- Closes a toy caterpillar's tail from above and passes the tail's weight to a roller.
- Measure x rearward from the vertical axis of the joint ahead, z from the floor.
- Post of that joint: 4.4 mm thick at z 26, where it bears. The tail turns on it by 15° each way. A pull on the tail's end loads this upper bearing with about 30 N.
- Shell ahead: its rear opening clears a radius of 12.3 mm round that axis at the seam, and a rib in it lies over the neck at z 27.3. Its stops meet the neck's front edge, 2.2 mm ahead of the axis, at 15°.
- Lower half: rim at z 16.5, 34.8 mm wide; 2.2 mm sockets at x 22.7, y ±9.5; a post at x 11.2 that ends at z 15.5, with a 2 x 8 screw coming up through it. On each flank, at x 11.7, a tab stands up to z 18.1 just inside this shell's wall and lines it up.
- Roller: 13 mm across and 3.6 mm wide, on x 21.5, z 6.5. Its 2 mm pivots reach y ±4 and lie in open notches. A child will press down on the tail.
- Tail ornament: its flange, 10 mm wide with its rear face at x 29.8, rises to z 17.6 and must be shut in.
- Number a year: 200,000.

The roller sits deep in the lower half, and its pivots are open on top, so the weight must come down from this shell. Two ribs, 1.1 mm thick and 5 mm long at their tips, reach from the roof to z 7.55, just 0.05 mm over the pivots. Draft makes them 1.6 mm thick at the roof, more than its 1.3 mm wall, so sink marks may show on the tail's back. They are long and thin, and a hand presses on them, so a cross rib ties them together from 1 mm above the roller upward.

The shell is ABS, injection moulded with 1.3 mm walls and no slides, since ribs, posts and pegs all point down. Its half of the ball-shaped neck has a 4.7 mm eye for the 4.4 mm post.

One screw at x 11.2 holds it, in a 4.2 mm boss with a 1.6 mm pilot. Two 2 mm pegs, one on each side of the roller, keep it from turning about that screw. The filled rear end overlaps the ornament's flange by 0.9 mm and closes the notch over its neck.

CAD program (build123d, mm):

```python
"""Tail top.

x = 0 lies 15.2 mm behind the axis of the joint ahead: add 15.2 to get the brief's x. z is from the floor.
"""

import math
from collections import namedtuple
from functools import cache
from build123d import *

WALL = 1.3
DRAFT = 0.6
SEAM_Z = 16.5  # the level seam
REVEAL = 0.2  # open width of every seam
TOP_Z = SEAM_Z + REVEAL
ROOT = 0.4  # ribs and bosses end this far under the skin
FAR = 60  # beyond every shell
Skin = namedtuple("Skin", "x z front rear half up down full_front full_rear full_up full_down front_tip rear_tip")
TAIL = Skin(0, SEAM_Z, 10.4, 17.3, 17.4, 15.9, 13.8, 3, 2.3, 2, 2.4, 0, -1.5)
PITCH = 19.6
POST_X = 4.4  # a segment's post, behind its middle
EYE_X = POST_X - PITCH  # its neck's eyes
NECK_R, NECK_UP, NECK_DOWN = 11.8, 11.2, 9.6
NECK_TOP, NECK_BOTTOM = SEAM_Z + 10.4, SEAM_Z - 8.5  # flats round the eyes
NECK_FRONT = 2.2
NECK_LOBE_R = 4.8
UPPER_EYE_D = 4.7
RIB = 1.1
PEG_D = 2
PEG_H = 2.5
PEG_BOSS_D = 4.2
PEG_POST_D = 3
TAIL_PEGS = [(7.5, side * 9.5) for side in (-1, 1)]
PILOT_D = 1.6
BOSS_D = 4.2
WELL_FLOOR = 1.2
POST_SEAT_Z = 14.3
PILOT_TOP_Z = 29.5
TAIL_SCREW_X = -4
TIP_ROOT_X = 17.4
TIP_NECK = (2.8, 7, 4)  # length, width, height
TIP_SEAT_X = TIP_ROOT_X - TIP_NECK[0] + 0.2  # the flat on which the ornament's flange bears
ROLLER_X = 6.3
ROLLER_D = 13
ROLLER_PIN_D = 2
ROLLER_RIB_Y = 2.8
ROLLER_RIB_L = 5


def polar(radius, angle, about=(0, 0)):
    return about[0] + radius * math.cos(math.radians(angle)), about[1] + radius * math.sin(math.radians(angle))


def slope(angle):
    return math.tan(math.radians(angle))


def rounded(angle, fullness):
    """A point of the unit superellipse."""
    c, s = polar(1, angle)
    radius = (abs(c) ** fullness + abs(s) ** fullness) ** (-1 / fullness)
    return radius * c, radius * s


def hoop(body, inset, x, size=1, tip=0):
    """A cross section of a body, shrunk toward its tip."""
    points = []
    for angle in range(-90, 270, 10):
        above = 0 < angle < 180
        across, high = rounded(angle, body.full_up if above else body.full_down)
        points.append(Vector(x, size * across * (body.half - inset), body.z + tip * (1 - size) + size * high * ((body.up if above else body.down) - inset)))
    return Wire([Edge.make_spline(points, periodic=True, parameters=list(range(len(points) + 1)))])


@cache
def skin(body, inset=0):
    """A body's solid, lofted through its hoops; inset gives the room inside it."""
    hoops = []
    for angle in (1, 4, *range(10, 171, 10), 176, 179):
        reach, fullness, tip = (body.front, body.full_front, body.front_tip) if angle < 90 else (body.rear, body.full_rear, body.rear_tip)
        along, size = rounded(angle, fullness)
        hoops.append(hoop(body, inset, body.x - along * (reach - inset), size, tip))
    return Solid.make_loft(hoops)


def block(x=(-FAR, FAR), y=(-FAR, FAR), z=(-FAR, 2 * FAR)):
    (x0, x1), (y0, y1), (z0, z1) = sorted(x), sorted(y), sorted(z)
    return Solid.make_box(x1 - x0, y1 - y0, z1 - z0, Plane(origin=(x0, y0, z0)))


def rod(start, end, d, draft=0.0):
    """A round of diameter d at start, which widens toward end by the draft."""
    way = Vector(end) - Vector(start)
    plane = Plane(origin=start, z_dir=way)
    return Solid.make_cone(d / 2, d / 2 + way.length * slope(draft), way.length, plane) if draft else Solid.make_cylinder(d / 2, way.length, plane)


def upright(at, z0, z1, d, draft=0.0):
    return rod((*at, z0), (*at, z1), d, draft)


def lead_in(mouth, way, d, size=0.3):
    """The chamfer at the mouth of a bore that runs along way."""
    way = Vector(way)
    return rod(Vector(mouth) + way * (size + 0.1), Vector(mouth) - way * 0.1, d - 0.2, 45)


def pin(start, end, d, size=0.3):
    """A peg with a chamfered end."""
    way = (Vector(end) - Vector(start)).normalized()
    neck = Vector(end) - way * size
    return rod(start, neck, d).fuse(rod(neck, end, d, -45))


def rib(tip, way, width, thickness, height):
    """A drafted rib. tip: the middle of its free edge; way: toward its root; width lies along x, or along z for a rib along x."""
    way, grow = Vector(way), 2 * height * slope(DRAFT)
    root = Plane(origin=Vector(tip) + way * height, x_dir=(0, 0, 1) if way.X else (1, 0, 0), z_dir=-way)
    return Solid.extrude_taper(Face.make_rect(width + grow, thickness + grow, root), -way * height, DRAFT)


def half(side):
    """All that lies above (1) or below (-1) the level seam."""
    return block(x=(-FAR, 2 * FAR), z=(TOP_Z, 2 * FAR) if side > 0 else (-FAR, SEAM_Z))


@cache
def neck(x, inset=0):
    """The ball by which a segment turns in the one ahead."""
    with BuildPart() as ball:
        with BuildSketch(Plane.XZ):
            with BuildLine():
                EllipticalCenterArc((0, SEAM_Z), NECK_R - inset, NECK_UP - inset, start_angle=0, arc_size=90)
                Line((0, SEAM_Z + NECK_UP - inset), (0, SEAM_Z - NECK_DOWN + inset))
                EllipticalCenterArc((0, SEAM_Z), NECK_R - inset, NECK_DOWN - inset, start_angle=270, arc_size=90)
            make_face()
        revolve(axis=Axis.Z)
        add(block(z=(NECK_BOTTOM + inset, NECK_TOP - inset)), mode=Mode.INTERSECT)
    return Location((x, 0, 0), (0, 0, 180)) * ball.solid()


def ahead_of_neck(side):
    """What is cut from a neck's front, leaving a lobe round each eye."""
    with BuildPart() as cut:
        add(block(x=(-FAR, EYE_X), z=(SEAM_Z - 1, SEAM_Z + 12)))
        with BuildSketch(Plane.XY.offset(SEAM_Z - 1)):
            with Locations((EYE_X - NECK_FRONT, 0)):
                Rectangle(FAR, 3 * FAR, align=(Align.MIN, Align.CENTER))
            with Locations((EYE_X, 0)):
                Circle(NECK_LOBE_R)
        extrude(amount=13, taper=DRAFT, mode=Mode.SUBTRACT)
    return cut.part if side > 0 else cut.part.mirror(Plane.XY.offset(SEAM_Z))


def end_pad(x, side):
    """Fills a shell's rear end behind x."""
    return (Location((x, 0, SEAM_Z), (0, -side * DRAFT, 0)) * block(x=(0, 10), y=(-25, 25), z=(-25, 25))) & half(side)


@cache
def hollow_with_neck(body):
    return skin(body).fuse(neck(EYE_X)).cut(skin(body, WALL).fuse(neck(EYE_X, WALL)))


def boss(at):
    return upright(at, POST_SEAT_Z + WELL_FLOOR, 36, BOSS_D, DRAFT)


def pilot(at):
    z = POST_SEAT_Z + WELL_FLOOR
    return upright(at, z, PILOT_TOP_Z, PILOT_D, -DRAFT).fuse(lead_in((*at, z), (0, 0, 1), PILOT_D))


def peg_posts(places, side):
    return [upright(at, SEAM_Z, SEAM_Z + side * 18, PEG_POST_D if side > 0 else PEG_BOSS_D, DRAFT) for at in places]


def pegs(places):
    return [pin((*at, SEAM_Z), (*at, SEAM_Z - PEG_H), PEG_D) for at in places]


ROLLER_RIB_Z = (ROLLER_D + ROLLER_PIN_D) / 2 + 0.05

with BuildPart() as shell:
    add([boss((TAIL_SCREW_X, 0)), *peg_posts(TAIL_PEGS, 1), end_pad(TIP_SEAT_X, 1)])
    add([rib((ROLLER_X, side * ROLLER_RIB_Y, ROLLER_RIB_Z), (0, 0, 1), ROLLER_RIB_L, RIB, 26) for side in (-1, 1)])  # they bear on the roller's pins
    add(rib((ROLLER_X, 0, ROLLER_D + 1), (0, 0, 1), RIB, 2 * ROLLER_RIB_Y, 20))
    add(skin(TAIL, ROOT), mode=Mode.INTERSECT)
    add(hollow_with_neck(TAIL) & half(1))
    add([ahead_of_neck(1), upright((EYE_X, 0), SEAM_Z, FAR, UPPER_EYE_D), pilot((TAIL_SCREW_X, 0))], mode=Mode.SUBTRACT)
    add(pegs(TAIL_PEGS))

result = shell.part
```
